Inside a binocular focusing wheel, a nut turns finger rotation into the travel of a shaft.

- Shaft: stainless, 7.96 mm outside, 6 mm root, square thread, right-hand, four starts, 8 mm lead.
- Wheel: two plastic halves with 13 mm bores close over the nut from both ends. Each has a pocket 6 mm deep, measured from the wheel's mid-plane.
- The nut must not turn in the plastic.
- Travel is 9 mm. At its outer end an 8 mm steel washer on the shaft strikes the nut's front face.
- Users force the wheel against the stops with 0.7 N·m.
- Greased, never serviced, with light and even running from −10 to 60 °C.
- Yearly need: 100,000.

The stop decides the material. With no friction, 0.7 N·m on an 8 mm lead makes 2π × 700/8 = 550 N. The washer is smaller than the thread's 8.2 mm grooves, so it lands only on the ends of the teeth, about 10 mm². That is 55 MPa, too much for ABS but easy for brass. Free-cutting brass also runs well on stainless steel and turns quickly on an automatic lathe.

The nut is 12 mm long and fills both pockets. The bore is 6.2 mm and the grooves reach 8.2 mm, which clears the shaft at root and crest. Six tooth pitches in mesh give about 117 mm² of flank, so the thread itself sees under 5 MPa.

A plain 13 mm outside would only match the bores and would not grip. So the nut has a straight knurl of 0.6 mm pitch, rolled on a 13 mm blank, which raises the crests of its 68 teeth to 13.3 mm, so that they bite 0.15 mm into the plastic. At the stops 0.7 N·m makes 108 N at the bores; over some 100 mm² of bitten plastic that is about 1 MPa, which is easy for ABS. Both ends are bevelled through the knurl, by 0.65 mm over 1.04 mm, so they enter the pockets without shaving them.

The model, in build123d:

```python
"""Focus nut, with its front toward -Z and the wheel's mid-plane at z = -0.2. Its knurl bites into the wheel's halves"""

from math import ceil, floor
from build123d import *

THREAD_PLAY = 0.05  # end play of the greased thread, taken off the shaft's teeth
CUT = Mode.SUBTRACT
ARM_IN = 16
LEAD = 8
STARTS = 4
NUT_D, NUT_BORE, NUT_GROOVE, NUT_LENGTH = 13, 6.2, 8.2, 12
KNURL_D, KNURL_ROOT, KNURLS = 13.3, 12.7, 68  # a straight knurl of 0.6 pitch, rolled on a blank of NUT_D
HUB_END = 15.8
WHEEL_MID = HUB_END - ARM_IN
NUT_FRONT, NUT_REAR = WHEEL_MID - NUT_LENGTH / 2, WHEEL_MID + NUT_LENGTH / 2


def turned(*outline):
    """A solid of revolution about Z from (diameter, z) corners; a third number rounds the corner."""
    with BuildPart() as part:
        with BuildSketch(Plane.XZ) as profile:
            Polygon(*[(d / 2, z) for d, z, *_ in outline], align=None)
            for d, z, r in [corner for corner in outline if len(corner) == 3]:
                fillet(profile.vertices().sort_by_distance((d / 2, z))[0], r)
        revolve(axis=Axis.Z)
    return part.part


def helix_grooves(d0, d1, lead, starts, z0, z1, male):
    """The grooves of a right-hand square thread from z0 to z1; a male groove and a female tooth cross +X at z = 0."""
    pitch = lead / starts
    half, phase = (pitch / 4 + THREAD_PLAY / 2, 0) if male else (pitch / 4, pitch / 2)
    groove = Face(Wire.make_polygon([(d0 / 2, 0, -half), (d1 / 2, 0, -half), (d1 / 2, 0, half), (d0 / 2, 0, half)]))
    turn = Solid.sweep(groove, Edge.make_helix(lead, lead, d0 / 2), is_frenet=True)
    return [turn.moved(Pos(0, 0, phase + k * pitch)) for k in range(floor((z0 - lead - phase) / pitch), ceil((z1 - phase) / pitch) + 1)]


# The bevels run on past the knurl's crests
NUT_ENDS = [((NUT_D - 1, z), (NUT_D + 1, z + way * 1.6)) for z, way in ((NUT_FRONT, 1), (NUT_REAR, -1))]

with BuildPart() as part:
    with BuildSketch(Plane.XY.offset(NUT_FRONT - 1)):  # the knurl, crest and root by turns
        Polygon(*[Vector((KNURL_D, KNURL_ROOT)[k % 2] / 2, 0, 0).rotate(Axis.Z, k * 180 / KNURLS) for k in range(2 * KNURLS)], align=None)
    extrude(amount=NUT_LENGTH + 2)
    add(turned((NUT_BORE, NUT_FRONT), *NUT_ENDS[0], *NUT_ENDS[1][::-1], (NUT_BORE, NUT_REAR)), mode=Mode.INTERSECT)
    for groove in helix_grooves(NUT_BORE - 1, NUT_GROOVE, LEAD, STARTS, NUT_FRONT, NUT_REAR, male=False):
        add(groove, mode=CUT)

result = part.part
```
